Two posts, 34 mm apart, hold a motor plate 18 mm behind a bearing block and leave the coupling between them open to a key. In the block each has a 6.02 mm socket, 6 deep, with an M3 screw from behind; in the plate a 4.5 mm seat, 1.7 deep, with another M3, and before that screw is tightened the plate must be able to shift 0.1 mm each way, to be centred. The worst load is a 30 N sideways tug on a cable plug 76.5 mm behind the block and 8.5 mm above the posts, and 1,000 posts are needed a year for indoor use.

Cold-drawn 6 mm bar of 303 stainless already fits the socket, so the outside stays as drawn. The lathe only faces, drills and taps the ends and turns a spigot, which is cheap at 1,000 a year.

The post is 25.5 mm long: 6 in the socket, 18 free and 1.5 of spigot. One diameter of depth in the block holds it square. The spigot is 4.3 mm in a 4.5 mm seat, which gives the 0.1 mm of shift each way, and it is shorter than the seat, so the plate rests on the shoulder and the screw's friction keeps it where it was centred.

Each end is tapped M3, 7.2 mm deep. At the block's face the section is thus a 6 mm rod with a 3 mm hole, of 19.9 mm³. The tug's 15 N on each post gives 15 × 18 / 19.9 = 14 MPa, and its two levers raise that to about 18.

The model, in build123d:

```python
"""Post."""

from build123d import *

EDGE = 0.3  # broken edges and lead-ins
PITCH = {1.6: 0.35, 2: 0.4, 2.5: 0.45, 3: 0.5, 4: 0.7}  # ISO coarse threads
MOUTH = 0.4  # a tapped hole is countersunk this much over its size
POST_D = 6
POST_L = 18
POST_IN = 6
POST_TAP = 7.2
SPIGOT_D = 4.5
SPIGOT_L = 1.5
SPIGOT_FLOAT = 0.1  # the plate shifts this far each way on the spigots, to be centred on the ball screw
UP = (Align.CENTER, Align.CENTER, Align.MIN)
CUT = Mode.SUBTRACT


def rod(d, z0, z1, mode=Mode.ADD):
    """A cylinder from z0 to z1 at each current location."""
    with Locations((0, 0, z0)):
        Cylinder(d / 2, z1 - z0, align=UP, mode=mode)


def lead_in(d, size=EDGE):
    """A 45 degree chamfer in the mouth of a hole that runs down from each current location."""
    with Locations((0, 0, -size - 0.1)):
        Cone(d / 2 - 0.1, d / 2 + size, size + 0.1, align=UP, mode=CUT)


def drill_depth(size, thread):
    """How deep the core hole of a blind thread goes."""
    return thread + 1.6 * PITCH[size]


def tapped(size, thread, through=False):
    """A tapped hole down from each current location."""
    rod(size, -thread, 0, CUT)
    if not through:
        rod(size - PITCH[size], -drill_depth(size, thread), 0, CUT)
    lead_in(size, MOUTH / 2)


def face_at(origin, out):
    """A place on a face whose normal is out."""
    return Plane(origin=origin, z_dir=out).location


with BuildPart() as post:
    rod(POST_D, -POST_IN, POST_L)  # cold-drawn bar, h9
    rod(SPIGOT_D - 2 * SPIGOT_FLOAT, POST_L, POST_L + SPIGOT_L)
    chamfer(post.edges().group_by(Axis.Z)[0], EDGE)
    chamfer(post.edges().group_by(Axis.Z)[-1], MOUTH / 2)
    with Locations(face_at((0, 0, -POST_IN), (0, 0, -1)), face_at((0, 0, POST_L + SPIGOT_L), (0, 0, 1))):
        tapped(3, POST_TAP)

result = post.part
```
